A tube has to be connected to the inlet in the side of a PTFE pump head. Depths and heights are from that side face, along the inlet's axis.

In the head there is an M8 x 1 thread, 11.5 mm deep; from 13 mm down a smooth 6.0 mm bore with a lead-in, ending at 17.2 mm; and then a 2.9 mm passage. A steel plate runs parallel to the axis, 6.5 mm to one side of it, and reaches 4 mm out from the face. It is fitted after your part.

The tube is 4 x 3 mm PFA. It comes with a sleeve and an M9 x 1 nut, 16 mm long, which is tightened with a spanner and later retightened; your part must not turn with it. Resist and solvents pass at -0.07 to 0.2 MPa. The head's PTFE creeps with time. One per pump, 1,000 a year.

Because the head creeps, I don't seal on its face or thread. The thread only holds; a 4.5 x 1 O-ring near the tip seals radially in the smooth bore, squeezed to 0.75 mm. A radial seal also lets the part stop at whichever flat of its hexagon faces the plate.

That hexagon is 12.7 mm across flats and 4 mm thick. Its flat lies 6.35 mm from the axis, 0.15 mm from the plate, so the part can turn only about 2.6° when the tube nut is tightened.

Outside, the hexagon stands 16.25 mm behind the tip of the tube's sleeve, with the M9 x 1 nipple between. This leaves the nut 1.75 mm of free travel from finger-tight.

The material is PFA, which the solvents don't attack. Both ends are turned from rod, a 2.5 mm passage is drilled through, and the hexagon is milled.

The part in CadQuery (millimetres):

```python
"""Pump nipple."""

from math import radians, sin, sqrt, tan
import cadquery as cq

EDGE = 0.3

# 4 x 3 tube, M9 x 1
TUBE = 4
TUBE_BORE = 3
BORE = 2.5
SHANK = 4.5
RECESS = 5.6
THREAD = 9
PITCH = 1
NUT_L = 16
NUT_END = 1.5

NOSE_ANGLE = 30
SLEEVE_GRIP = 6
SLEEVE_FLANGE_L = 1
TUBE_THINNING = 0.75
MOUTH_Z = -4.5
SLEEVE_SEAT_Z = -7.4
TAIL_BITE = 0.06  # how far the nut drives the sleeve's tail into its cone, where it seals
TUBE_PINCH = 0.25  # the share of the tube's wall by which a nut pinches it
GAUGE_T = 1.5
STUB_LAND = 1
STUB_SOCKET = 6
STUB_PLAY = 0.1
STUB_RING_BORE = 4.5
STUB_GROOVE_W = 1.3
NIPPLE_THREAD = 8
NIPPLE_THREAD_L = 10
NIPPLE_STUD_L = 17
NIPPLE_RELIEF = (6.6, 1.5)
NIPPLE_HEX = 12.7
NIPPLE_CORNERS_D = 14.5
NIPPLE_HEX_L = 4

# How far a nut goes from finger-tight, as drawn, until it has pinched the tube: a quarter turn on a 4 mm tube.
MAKE_UP = TUBE_PINCH * (TUBE - TUBE_BORE) / 2 / sin(radians(NOSE_ANGLE))

# From the tip of the sleeve to the hexagon. Once the nut has pinched the tube, GAUGE_T is still free in front of the hexagon, so the nut bears on its tube alone and can be retightened.
NIPPLE_LENGTH = NUT_L - NUT_END + MAKE_UP + GAUGE_T
NIPPLE_TIP = NIPPLE_HEX_L + NIPPLE_LENGTH

# Across the tube where it is stretched over the sleeve.
BELL_D = SHANK + (TUBE - TUBE_BORE) * TUBE_THINNING

# The hexagon, with its corners turned down
inlet = (
    cq.Workplane("XY")
    .polygon(6, NIPPLE_HEX * 2 / sqrt(3))
    .extrude(NIPPLE_HEX_L)
    .intersect(cq.Workplane("XY").circle(NIPPLE_CORNERS_D / 2).extrude(NIPPLE_HEX_L))
)

# From the tip of the stub over thread and relief to the hexagon.
# The stub plugs into the pump head, where an O-ring seals it radially however the PTFE settles.
r, root = (STUB_SOCKET - STUB_PLAY) / 2, STUB_RING_BORE / 2
groove_end = STUB_LAND + STUB_GROOVE_W
crest, neck = NIPPLE_THREAD / 2, NIPPLE_RELIEF[0] / 2
thread_z = NIPPLE_STUD_L - NIPPLE_THREAD_L
relief_z = NIPPLE_STUD_L - NIPPLE_RELIEF[1]
stud = (
    cq.Workplane("XZ", origin=(0, 0, -NIPPLE_STUD_L))
    .polyline([
        (0, 0),
        (r - EDGE, 0),
        (r, EDGE),
        (r, STUB_LAND),
        (root, STUB_LAND),
        (root, groove_end),
        (r, groove_end),
        (r, thread_z),
        (neck, thread_z),
        (crest, thread_z + crest - neck),
        (crest, relief_z),
        (neck, relief_z),
        (neck, NIPPLE_STUD_L),
        (0, NIPPLE_STUD_L),
    ])
    .close()
    .revolve(360, (0, 0, 0), (0, 1, 0))
)

# From the mouth back to the shoulder. The thread runs out under the nut's skirt, so that no relief weakens the root.
crest, depth, foot = THREAD / 2, 0.7 * PITCH, -NIPPLE_LENGTH
nipple = (
    cq.Workplane("XZ", origin=(0, 0, NIPPLE_TIP))
    .moveTo(0, MOUTH_Z)
    .lineTo(crest - depth, MOUTH_Z)
    .lineTo(crest, MOUTH_Z - depth)
    .lineTo(crest, foot + EDGE)
    .threePointArc(
        (crest + EDGE * (1 - sqrt(0.5)), foot + EDGE * (1 - sqrt(0.5))),
        (crest + EDGE, foot),
    )
    .lineTo(0, foot)
    .close()
    .revolve(360, (0, 0, 0), (0, 1, 0))
)

# From the mouth in to the passage.
room, throat = RECESS / 2, BORE / 2
end = (BORE - BELL_D) / 2 / tan(radians(NOSE_ANGLE)) - SLEEVE_GRIP - SLEEVE_FLANGE_L
cone = throat + (SLEEVE_SEAT_Z - end - TAIL_BITE) * tan(radians(NOSE_ANGLE))
seat = (
    cq.Workplane("XZ", origin=(0, 0, NIPPLE_TIP))
    .polyline([
        (0, MOUTH_Z),
        (room + EDGE, MOUTH_Z),
        (room, MOUTH_Z - EDGE),
        (room, SLEEVE_SEAT_Z),
        (cone, SLEEVE_SEAT_Z),
        (throat, end + TAIL_BITE),
        (0, end + TAIL_BITE),
    ])
    .close()
    .revolve(360, (0, 0, 0), (0, 1, 0))
)

passage = (
    cq.Workplane("XY", origin=(0, 0, -NIPPLE_STUD_L))
    .circle(BORE / 2)
    .extrude(NIPPLE_STUD_L + NIPPLE_TIP)
)

result = inlet.union(stud).union(nipple).cut(seat).cut(passage)
```
